- The plate from which a filter canister hangs, with the air coming in through its middle. Datum: canister axis.
- Above: two crossbars with M8 bolts at x = ±148, y = ±80 mm. Once the canister is welded, its inside can't be reached with a spanner.
- Above, in the middle: a conical neck, 250 mm outside at its foot, 1.2 mm steel, welded on.
- Below: a 510 mm cage of 1.2 mm steel, welded on, and a foam seal from 425 to 475 mm diameter that needs a flat, unbroken face.
- A cleaning arm lies on top, pointing 75° clockwise from x. It is fixed at 194 mm out, 13 mm to each side, through 4.2 mm holes. Its cord passes down at 140 mm out, 13 mm to the left, in a guide for a 6.4 mm hole.
- Load: 70 kg hanging, full of dust.
- 800 a year.

All the weight goes from the cage at the rim to four bolts further in, so this plate works in bending. Each bolt carries about 175 N, 87 mm inside the cage wall. That is 15 N·m, and on a strip 150 mm wide and 3 mm thick it gives about 70 MPa. I choose 3 mm S355.

The outside is 516 mm, which leaves a 3 mm step round the cage for the weld. The bore is 244 mm, so the neck's foot stands 3 mm in from the edge and has metal to weld to.

All holes lie inside the seal's 425 mm inner edge, and its face stays whole. The four 9 mm bolt holes get nuts welded underneath.

A flat ring with holes needs only the laser. It is coated after the canister is welded, with the threads masked.

CAD program (FreeCAD, mm):

```python
"""Canister top."""

import FreeCAD as App
import Part
from FreeCAD import Vector

FRAME = 3
HOLE_M8 = 9
HOLE_RIVET = 4.2
AIR_DUCT = 203
TOP_D = 516
NECK_CONE = (AIR_DUCT, 250, 27)
BAR_X = 170
BAR_BOLT = 22
CAN_BOLT_Y = 80
ARM_TURN = -75
ARM_RIVET = 194
CORD_IN = 140
CORD_Y = 13
GUIDE_HOLE = 6.4

CAN_HOLES = [(side * (BAR_X - BAR_BOLT), y) for side in (-1, 1) for y in (-CAN_BOLT_Y, CAN_BOLT_Y)]
ARM_HOLES = [(ARM_RIVET, y) for y in (-CORD_Y, CORD_Y)]

ARM = App.Placement(Vector(0, 0, 0), App.Rotation(Vector(0, 0, 1), ARM_TURN))


def drill(diameter, point):
    return Part.makeCylinder(diameter / 2, FRAME, point)


cuts = [drill(NECK_CONE[1] - 2 * FRAME, Vector(0, 0, 0))]
cuts += [drill(HOLE_M8, Vector(x, y, 0)) for x, y in CAN_HOLES]
cuts += [drill(HOLE_RIVET, ARM.multVec(Vector(x, y, 0))) for x, y in ARM_HOLES]
cuts.append(drill(GUIDE_HOLE, ARM.multVec(Vector(CORD_IN, CORD_Y, 0))))

result = Part.makeCylinder(TOP_D / 2, FRAME).cut(cuts)
Part.show(result)
```
